The motor's rear end needs a shield that carries the rotor's rear bearing and the encoder board. Zero is the housing's rear face; plus is rearward.

- Housing: 60 mm grooved square, 55 mm bore. Four M3 cap screws at ±16 sideways, ±25.5 up, heads seated at 4.5.
- Bearing 30 x 9 from 5.5, then a wave washer, 1.5 mm fitted, 45 N.
- A 9 mm magnet holder turns on the axis from 15 on.
- Encoder board at 22.5: two M2.5 screws, 17.5 above and below the axis.
- Rear cover: seats at 8, needs centring in its 54.4 mm opening; four M2.5 screws at ±25.5 sideways, ±17.4 up.
- In front, a 50 mm wiring board; its wire ends reach 3.1.
- Three 2.4 mm leads, 3.5 apart, leave that board 20.5 from the axis on one side and bend outward at 8 mm radius.
- Above them, the winding thermistor's two 0.8 mm wires, 1 apart, leave 23.8 out on the same side, centred 6.4 above the axis, and bend outward at 3 mm radius.

3,000 a year; warm, dry.

A dish, a bearing boss, two posts and a slot in one thin part would take long to mill, so at 3,000 a year I die-cast it in A380. Walls have at least 1.5° of draft, and 0.8 mm radii where boss and dish meet the web. Only the spigot, joint face, bearing seat and holes are machined.

The dish is hollow up to 5.5 mm, 2.4 mm clear of the wire ends, and leaves a 2.5 mm web. A 36 mm boss behind it holds the bearing with about 3 mm of wall. Its floor, from 16 to 18 mm, backs the wave washer, and a 16 mm hole lets the magnet holder through.

A 54.97 mm spigot, 2.5 mm long, centres the shield in the housing. A 54 mm rim, 1.5 mm high, centres the cover. The lead slot is 16 mm wide and open to the side through rim and web, so the leads can be laid in and keep their wide bend.

The part in CadQuery (millimetres):

```python
"""Rear shield."""

import math
import cadquery as cq

SLIP = 0.03
END_PLAY = 0.1
LEAD, EDGE, DRAFT, CAST_R = 0.5, 0.3, 1.5, 0.8  # lead-in chamfer, broken edge, draft and radii of the die castings
PITCH = {2.5: 0.45, 3: 0.5, 4: 0.7, 5: 0.8}
CLEARANCE = {2.5: 2.9, 3: 3.4, 4: 4.5, 5: 5.5}
REAR_BEARING = (10, 30, 9)
WAVE_H = 1.5
FRAME = 60
BOLT_CIRCLE = 70
SHIELD_Y = 134
COVER_Y = 142
FLAT_W = 40
CORNER_R = 1.5
FLUTE_AT, FLUTE_R, FLUTE_DEPTH = 15.5, 4.5, 0.3  # along the edges of the motor's top and bottom
BOLT_OFFSET = BOLT_CIRCLE / 2 * math.cos(math.radians(45))
REAR_BEARING_Y = 139.5
REGISTER_L = 2.5
STATOR_D = 55
SHIELD_T = COVER_Y - SHIELD_Y
TIE_SCREWS = [(u * 16, v * 25.5) for u in (-1, 1) for v in (-1, 1)]
TIE_HEAD_ROOM = 6
TIE_HEAD_DEPTH = 3.5
COVER_SCREWS = [(u * 25.5, v * 17.4) for u in (-1, 1) for v in (-1, 1)]
SMALL_THREAD_L = 5.7
DISH_D, WEB_T, REAR_BOSS_D, REAR_WALL_T, TAIL_HOLE_D = 52.2, 2.5, 36, 2, 16
COVER_PILOT_D, COVER_PILOT_BORE, COVER_PILOT_L = 54, 50, 1.5
LEAD_SLOT_W = 16
LEAD_SLOT_R = 19.1
ENCODER_Y = 156.5
ENCODER_POST_R = 17.5
ENCODER_POST_D = 6


def half_section(outside, inside=None):
    """Half the section of a turned piece, from its outside and its bore."""
    inside = inside or [(0, outside[0][1]), (0, outside[-1][1])]
    return cq.Workplane("XZ").polyline([(d / 2, z) for d, z in outside + inside[::-1]]).close()


def land(d, start, end, front=0.0):
    """One diameter of a turned outline with its chamfer, which is negative in a bore."""
    first = [(d - 2 * front, start), (d, start + abs(front))] if front else [(d, start)]
    return first + [(d, end)]


def drill_depth(d, thread):
    return thread + 1.5 * PITCH[d] + 0.05


def tapped_hole(d, thread):
    """A tapped hole with its drill point, going down from z = 0."""
    drill, depth = d - PITCH[d], drill_depth(d, thread)
    return half_section(land(drill, -depth, -thread) + land(d, -thread, 0),
                        [(0, -depth - 0.3 * drill), (0, 0)]).revolve()


def motor_outline(flat, inset=0.0):
    """The square frame, its corners grooved about the flange bolts."""
    side = 2 * FRAME - flat + 2 * inset
    groove = cq.Sketch().rect(side, side).vertices().fillet(BOLT_OFFSET - flat / 2 + inset).reset()
    return (
        cq.Sketch()
        .rect(FRAME - 2 * inset, FRAME - 2 * inset)
        .rarray(2 * FRAME, 2 * FRAME, 2, 2)
        .face(groove, mode="s")
        .reset()
        .vertices()
        .filter(lambda v: max(abs(v.Center().x), abs(v.Center().y)) > FRAME / 2 - inset - 0.01)
        .fillet(CORNER_R)
        .reset()
    )


def fluted_outline(inset=0.0):
    return (
        motor_outline(FLAT_W, inset)
        .rarray(2 * FLUTE_AT, FRAME + 2 * (FLUTE_R - FLUTE_DEPTH - inset), 2, 2)
        .circle(FLUTE_R, mode="s")
        .reset()
    )


def drafted(d, start, end, draft=DRAFT):
    """A cast diameter that is d at start and narrows toward end."""
    return [(d, start), (d - 2 * abs(end - start) * math.tan(math.radians(draft)), end)]


WEB_Z, REAR_SEAT_Z = SHIELD_T - WEB_T, REAR_BEARING_Y - SHIELD_Y
REAR_SEAT_END = REAR_SEAT_Z + REAR_BEARING[2] + WAVE_H
REAR_BOSS_END, POST_TOP = REAR_SEAT_END + REAR_WALL_T, ENCODER_Y - SHIELD_Y
SHIELD_SPIGOT = land(STATOR_D - SLIP, -REGISTER_L, 0, EDGE)
SHIELD_BORE = land(REAR_BEARING[1], REAR_SEAT_Z, REAR_SEAT_END, -LEAD) + land(TAIL_HOLE_D, REAR_SEAT_END, REAR_BOSS_END)
ENCODER_POSTS = [(0, -ENCODER_POST_R), (0, ENCODER_POST_R)]


def lead_slot(start):
    """Open through rim, web and pilot, so that the leads leave the wiring board in a wide bend."""
    top = SHIELD_T + COVER_PILOT_L + LEAD
    x = -FRAME / 2 - LEAD_SLOT_R - (top - WEB_Z) * math.tan(math.radians(2 * DRAFT))
    return (
        cq.Workplane("XY", origin=(x, 0, top))
        .placeSketch(cq.Sketch().rect(FRAME, LEAD_SLOT_W).vertices().fillet(CAST_R).reset())
        .extrude(start - top, taper=-2 * DRAFT)
    )


def rounded_section(outside, z):
    """A half section whose corners at the height z are rounded."""
    points = [(d / 2, h) for d, h in outside] + [(0, outside[-1][1]), (0, outside[0][1])]
    section = (
        cq.Sketch()
        .polygon(points + points[:1])
        .vertices()
        .filter(lambda v: abs(v.Center().y - z) < 0.01 and v.Center().x > 1)
        .fillet(CAST_R)
        .reset()
    )
    return cq.Workplane("XZ").placeSketch(section)


def shield_casting():
    """The rear shield before its bore and holes are cut."""
    front, pilot_end = -REGISTER_L, SHIELD_T + COVER_PILOT_L
    dish = rounded_section(drafted(DISH_D, front, WEB_Z, 2 * DRAFT), WEB_Z).revolve()
    boss_and_pilot = rounded_section([(COVER_PILOT_D, WEB_Z + 1), *drafted(COVER_PILOT_D, SHIELD_T + END_PLAY, pilot_end),
                                      *drafted(COVER_PILOT_BORE, pilot_end, SHIELD_T, 2 * DRAFT),
                                      *drafted(REAR_BOSS_D, SHIELD_T, REAR_BOSS_END)], SHIELD_T).revolve()
    posts = (
        cq.Workplane("XY", origin=(0, 0, SHIELD_T))
        .pushPoints(ENCODER_POSTS)
        .circle(ENCODER_POST_D / 2 + 0.3)
        .extrude(POST_TOP - SHIELD_T, taper=DRAFT)
    )
    back = fluted_outline(SHIELD_T * math.tan(math.radians(DRAFT)))
    return (
        cq.Workplane("XY")
        .placeSketch(fluted_outline(), back.moved(cq.Location(cq.Vector(0, 0, SHIELD_T))))
        .loft()
        .union(half_section(SHIELD_SPIGOT).revolve())
        .cut(dish)
        .union(boss_and_pilot)
        .cut(lead_slot(front))
        .union(posts)
    )


small_hole = tapped_hole(2.5, SMALL_THREAD_L).val()
small_holes = (
    cq.Workplane("XY")
    .pushPoints([(*p, SHIELD_T) for p in COVER_SCREWS] + [(*p, POST_TOP) for p in ENCODER_POSTS])
    .eachpoint(lambda loc: small_hole.moved(loc))
)

shield = (
    shield_casting()
    .cut(half_section(SHIELD_BORE).revolve())
    .copyWorkplane(cq.Workplane("XY", origin=(0, 0, SHIELD_T)))
    .pushPoints(TIE_SCREWS)
    .cboreHole(CLEARANCE[3], TIE_HEAD_ROOM, TIE_HEAD_DEPTH)
    .cut(small_holes)
)

result = shield
```
